The nose of our inspection robot has a service opening, 240 wide and 166 high, and it needs a removable cover. Dimensions are from the opening's centre, x to the robot's right, z up.

The nose is flat 3 mm sheet. A foam gasket, 2 mm thick when closed, goes between. Neighbours limit the cover to x ±138 and z −97 to 101. It carries two M16 ultrasonic sensors at x ±45, z −41, and an M16 gas sensor at x −35, z 44. Behind it sits an air box, x 17 to 83 and z −22 to 78. The box draws in 2 l/s through the band z −8 to 15, and must drain at its floor, z −20.

A touch-sensitive bumper has to lead every hard part, so near the side edges nothing may stand more than 6 mm ahead of the nose. Hose jets and dust. 60 a year.

A flat sheet covers a flat opening, so this is 3 mm 5052, laser cut, countersunk and powder coated white. At 262 × 188 it laps the opening by 11 mm all round, enough for the gasket and its screws.

Gasket and sheet already stand 5 mm ahead of the nose. A button-head M3 adds 1.65 and breaks the 6 mm limit, so the ten M3 screws are sunk. Their countersinks are 1.7 deep, which a 2 mm sheet would hardly hold. The screws are no more than 90 mm apart, to press the foam evenly.

The sensors get 16.2 mm holes. Air enters by three slots of 58 × 5. Together they open about 850 mm², so 2 l/s passes at 2.3 m/s. Two 4 mm holes, their lower edges level with the air box's floor, let water out.

CAD program (CadQuery, mm):

```python
"""Front panel. Covers the nose's service opening; it carries the air box, the gas sensor and two ultrasonic sensors. Its screws are sunk, to stay behind the bumper.

x is the robot's right, y forward, z up. The origin lies on the floor under the drive axle, so the opening's centre is at (0, 170, 276).
"""

import cadquery as cq


def grid(dx, dy, x=0, y=0):
    return [(x + i * dx / 2, y + j * dy / 2) for i, j in ((-1, -1), (1, -1), (1, 1), (-1, 1))]


SIDES = (-1, 1)  # left, right
CLEAR = {3: 3.4, 4: 4.5, 5: 5.5, 6: 6.6, 8: 9}
FOAM_GAP = 2
NOSE_Y = 170
PANEL_R = 8
PLATE = 3
SONARS, GAS_SENSOR = [(x, 235) for x in (-150, -45, 45, 150)], (-35, 320)
HATCH_X, HATCH_Z, HATCH_LAP = 120, (193, 359), 11  # the service opening in the nose
HATCH_STACK = PLATE + FOAM_GAP  # the front panel on its gasket
HATCH_SCREWS = [(s * (HATCH_X + HATCH_LAP / 2), z) for s in SIDES for z in (200, 276, 352)] + grid(90, HATCH_Z[1] - HATCH_Z[0] + HATCH_LAP, 0, sum(HATCH_Z) / 2)
FAN_AT = (50, 321)
AIR_WALL = 1.6
AIR_BOX_Z = (254, 354)
VENT_SLOT, VENT_Z, VENT_DRAIN = (58, 5), (272.5, 280, 287.5), (4, 40)  # drain holes: diameter, pitch


def pair(pitch, x=0, y=0):
    return [(x + s * pitch / 2, y) for s in SIDES]


(length, width), (drain, pitch) = VENT_SLOT, VENT_DRAIN
drains = pair(pitch, FAN_AT[0], AIR_BOX_Z[0] + AIR_WALL + drain / 2)

back = cq.Workplane("XZ", origin=(0, NOSE_Y + FOAM_GAP, 0))  # x right, y up
front = cq.Workplane("ZX", origin=(0, NOSE_Y + HATCH_STACK, 0))  # x up, y right

panel = (
    back.center(0, sum(HATCH_Z) / 2)
    .rect(2 * (HATCH_X + HATCH_LAP), HATCH_Z[1] - HATCH_Z[0] + 2 * HATCH_LAP)
    .extrude(-PLATE)
    .edges("|Y")
    .fillet(PANEL_R)
)
panel = (
    panel.copyWorkplane(back)
    .pushPoints(drains)
    .hole(drain)
    .copyWorkplane(back)
    .pushPoints([*SONARS[1:3], GAS_SENSOR])
    .hole(16.2)
    .copyWorkplane(back)
    .pushPoints([(FAN_AT[0], z) for z in VENT_Z])
    .slot2D(length, width)
    .cutThruAll()
)
# countersunk for ISO 10642 heads
panel = (
    panel.copyWorkplane(front)
    .pushPoints([(z, x) for x, z in HATCH_SCREWS])
    .cskHole(CLEAR[3], 2.24 * 3 + 0.1, 90)
)

result = panel
```
